A geared stepper drives the weaving slide of a torch head through a pinion. Your part mounts that motor on the back of the weaver plate. Measure x and z from the plate's middle.

The pinion's axis is at x 22, z 3.5. Its bearing, 24 mm outside, lies flush in the plate's rear face and has nothing yet to keep it in; the rotating hub, 12 mm across, stands 1 mm proud. The gearbox has a 36 mm face, a 22 × 2 mm pilot, four M3 threads on a 28 mm circle at 45°, and a 6 mm shaft. The plate offers M4 threads at (39, 25), (8, 25) and (0, −13). Guide screws behind (0, 25) and (28, 25) must stay reachable with a thin key.

A sheet cover leaves x −32 to 44 and z −21 to 32. The gearbox gives up to 3 N m, and the motor weighs 0.5 kg. We build 400 a year; it is dry and closed inside.

The motor must sit concentric with a bearing in another part, so the mount is a flat plate with an accurate pilot seat: 22 mm across and 2.2 mm deep. Behind it a 19 mm hole clears the pinion's hub, yet is small enough to cover the bearing's outer ring. One part thus holds the motor and keeps the bearing in.

The gearbox screws go in from the weaver plate's side. They are countersunk, so the plate can lie flat. The motor is therefore fitted to it first, and both then go on with three M4 screws. Their 4.5 mm holes let the plate shift 0.25 mm each way, so the pinion is fixed on the motor's shaft beforehand and, in its bearing, centres motor and plate before these screws are tightened.

A square of 48 × 48 mm takes in all the screws and leaves at least 1 mm to the cover. The thickness is 5 mm, enough for pilot seat and countersinks. Two 3.4 mm holes let a key through to the guide screws. It is milled from 6061 plate in two set-ups, with the pilot bored.

CAD program (OpenSCAD, mm):

```openscad
// Motor plate.

$fn = 96;
eps = 0.01;

CLEAR_3 = 3.4;
CLEAR_4 = 4.5;
LEAD_IN = 0.4;
PINION_SHOULDER = 19;
GEARBOX_PILOT = 22;
GEARBOX_PCD = 28;
WAY_Z = 21.5;
WAY_HOLE = 3.5;
ACCESS_X = [0, 28];
PINION_AT = [22, 3.5];
MOTOR_PLATE_T = 5;
MOTOR_PLATE_SCREWS = [[39, 25], [8, 25], [0, -13]];

BACK = [-90, 0, 0];  // turns z to +y
FRONT = [90, 0, 0];  // turns z to -y
THROUGH = MOTOR_PLATE_T + eps;

function ring(d, count, start = 45) =
    [for (k = [0 : count - 1]) let (a = start + 360 * k / count) d / 2 * [cos(a), sin(a)]];

// A rectangle between these limits, with corners of radius r, extruded along y.
module block(xs, ys, zs, r) {
    translate([0, ys[1], 0])
        rotate(FRONT)
            linear_extrude(ys[1] - ys[0])
                offset(r)
                    translate([xs[0] + r, zs[0] + r])
                        square([xs[1] - xs[0] - 2 * r, zs[1] - zs[0] - 2 * r]);
}

// Holes that start at the points and run along way; sink is the depth of a 90 degree lead-in.
module holes(points, way, d, depth, sink = 0) {
    for (p = points)
        translate(p)
            rotate(way)
                translate([0, 0, -eps]) {
                    cylinder(d = d, h = depth + eps);
                    if (sink > 0)
                        cylinder(r1 = d / 2 + sink + eps, r2 = d / 2 - eps, h = sink + 2 * eps);
                }
}

// For ISO 10642 heads.
module countersunk(points, way, m, clear, depth) {
    holes(points, way, clear, depth, (2.24 * m - clear) / 2);
}

// it also keeps the pinion's bearing in
x = PINION_AT[0];
z = PINION_AT[1];

difference() {
    block([-5, 43], [0, MOTOR_PLATE_T], [-18, 30], 3);
    holes([[x, MOTOR_PLATE_T, z]], FRONT, GEARBOX_PILOT, 2.2, LEAD_IN);
    holes([[x, 0, z]], BACK, PINION_SHOULDER, THROUGH);
    countersunk([for (p = ring(GEARBOX_PCD, 4)) [x + p[0], 0, z + p[1]]], BACK, 3, CLEAR_3, THROUGH);
    holes([for (p = MOTOR_PLATE_SCREWS) [p[0], 0, p[1]]], BACK, CLEAR_4, THROUGH);
    holes([for (a = ACCESS_X) [a, 0, WAY_Z + WAY_HOLE]], BACK, CLEAR_3, THROUGH);  // for a key to the upper way's screws
}
```
